A welding torch is set to its angle at a round joint, then clamped by one M8 × 25 cap screw. Please draw the piece that goes under the screw's head.

It lies on a flat aluminium disc, Ø34 and 10 mm thick, which has an 8.4 mm hole at its centre. A curved slot, 5 mm wide on an 11.5 mm radius, is also open on that face and should be covered against spatter. Behind the disc is the holder's M8 thread, 14 mm long, and the screw needs at least 12 mm of it. The head is Ø13 and 8 mm high.

The screw is tightened to about 8 kN. In a hard stop the torch turns the joint with 7 N m, and it must not slip. Students reset it by hand, so no sharp edges. 1,000 a year.

The screw's length decides the section: 25 mm less 10 for the torch's disc and 12 for the thread leaves 3 mm under the head. I sink the head 4 mm into a Ø15 counterbore, so the piece is 7 mm thick outside and half of the head stays hidden.

The outside is Ø34, level with the disc below, and closes the curved slot. The through hole is 9 mm. All of this is round, so I turn it from 6061-T6 bar, then tumble and anodise it. The chamfers, 1 mm everywhere but under the head, leave nothing sharp.

Under the head the hole's chamfer is only 0.3 mm, because 1 mm would leave too narrow a ring. The head's flat face may end at Ø12.33, so from Ø11 outward 8 kN would act on only 24 mm², or 328 MPa, and this alloy yields at about 275 MPa. The head would sink in and the screw lose force. With 0.3 mm the ring starts at Ø9.6 and has 47 mm², which brings the pressure down to 170 MPa. Even if the force spreads only to a mean radius of 7 mm, one face holds 8,000 × 0.15 × 0.007 = 8.4 N m by friction, against the 7 required.

CAD program (CadQuery, mm):

```python
"""Knuckle disc."""

import cadquery as cq

CLEAR = {3: 3.4, 4: 4.5, 5: 5.5, 6: 6.6, 8: 9, 10: 11, 12: 13.5}
KNUCKLE_R = 17
SEAT_EDGE = 0.3  # chamfer of the hole under the screw's head, small to leave the head a wide enough ring

height, seat, head, edge = 7, 3, 15, 1

result = (
    cq.Workplane("XY")
    .circle(KNUCKLE_R)
    .extrude(height)
    .faces(">Z")
    .workplane()
    .cboreHole(CLEAR[8], head, height - seat)
    .faces("<Z or >Z")
    .edges()
    .chamfer(edge)
)

# the hole's upper end, under the head
result = (
    result.edges("%CIRCLE")
    .filter(lambda e: abs(e.Center().z - seat) < 0.01 and e.radius() < head / 2 - 0.01)
    .chamfer(SEAT_EDGE)
)
```
